Telescopic slides of a pallet fork need hard stops at the ends of their stroke. One block must serve as the fixed stop and as the moving dog, at twelve places per fork: 1440 a year.

- It mounts on a flat steel face with two M6 threads 26 mm apart and a 6 mm dowel midway, standing 10 mm proud.
- Some blocks carry a polyurethane buffer on one end: 18 mm in diameter, 20 mm long, with an M6 stud 8 mm long. Its axis is 12 mm above the face.
- Facing surfaces are 24 mm apart at the tightest place, and the blocks must overlap in height to meet.
- The narrowest lane is 23 mm wide, between a gear and a roller.
- A stalled drive pushes each struck block with up to 3.3 kN along the stroke if the fork's two tines share evenly.

Opposing blocks meet in a 24 mm gap, so each is 22 mm high. That leaves 2 mm of running clearance and 20 mm of overlap. The width of 18 mm matches the buffer and leaves 5 mm of the lane free.

The dowel takes the push: 3.3 kN on 6 mm is about 117 MPa in shear. The two M6 screws then only hold the block down. They are countersunk, since heads standing proud would use up the clearance.

Length follows from the holes. At 64 mm, the buffer's drilled hole, 13 mm deep, ends almost 3 mm before the nearer screw hole. Its thread is 10 mm deep for the 8 mm stud. The other end stays plain and can be struck directly.

C45 resists denting at the struck end. The block is milled and blackened.

CAD program (CadQuery, mm):

```python
"""Buffer block. Stop and dog of the two slides."""

import cadquery as cq

DOWEL = (6, 20)
CLEAR = {5: 5.5, 6: 6.6, 8: 9, 10: 11, 12: 13.5}  # clearance holes
SINK = {5: 11.3, 6: 13.5, 8: 18, 10: 22.5}  # countersinks for ISO 10642
PITCH = {3: 0.5, 4: 0.7, 5: 0.8, 6: 1, 8: 1.25, 10: 1.5, 12: 1.75}


def both(*values):
    """The values on both sides of the middle."""
    return sorted({s * v for v in values for s in (-1, 1)})


STOP_L = 64
STOP_W = 18
BUFFER_BLOCK_H = 22
STOP_SCREW_X = 13
BUFFER = (18, 20, 6, 8)
BUFFER_Z = 12

BUFFER_BLOCK = (BUFFER_BLOCK_H, BUFFER, BUFFER_Z)
BUFFER_THREAD = 10


def stop_block(high, buffer, buffer_z):
    """Its +x end is tapped for a buffer, the other is plain."""
    d = buffer[2]
    end = (STOP_L / 2, 0, buffer_z)
    return (
        cq.Workplane("XY")
        .box(STOP_L, STOP_W, high, centered=(True, True, False))
        .faces(">Z")
        .workplane(origin=(0, 0, high))
        .pushPoints([(x, 0) for x in both(STOP_SCREW_X)])
        .cskHole(CLEAR[6], SINK[6], 90)
        .faces(">Z")
        .workplane(origin=(0, 0, high))
        .hole(DOWEL[0])
        .faces(">X")
        .workplane(origin=end)
        .hole(d, BUFFER_THREAD)
        .faces(">X")
        .workplane(origin=end)
        .hole(d - PITCH[d], BUFFER_THREAD + 3 * PITCH[d])  # blind holes are drilled three pitches deeper
    )


result = stop_block(*BUFFER_BLOCK)
```
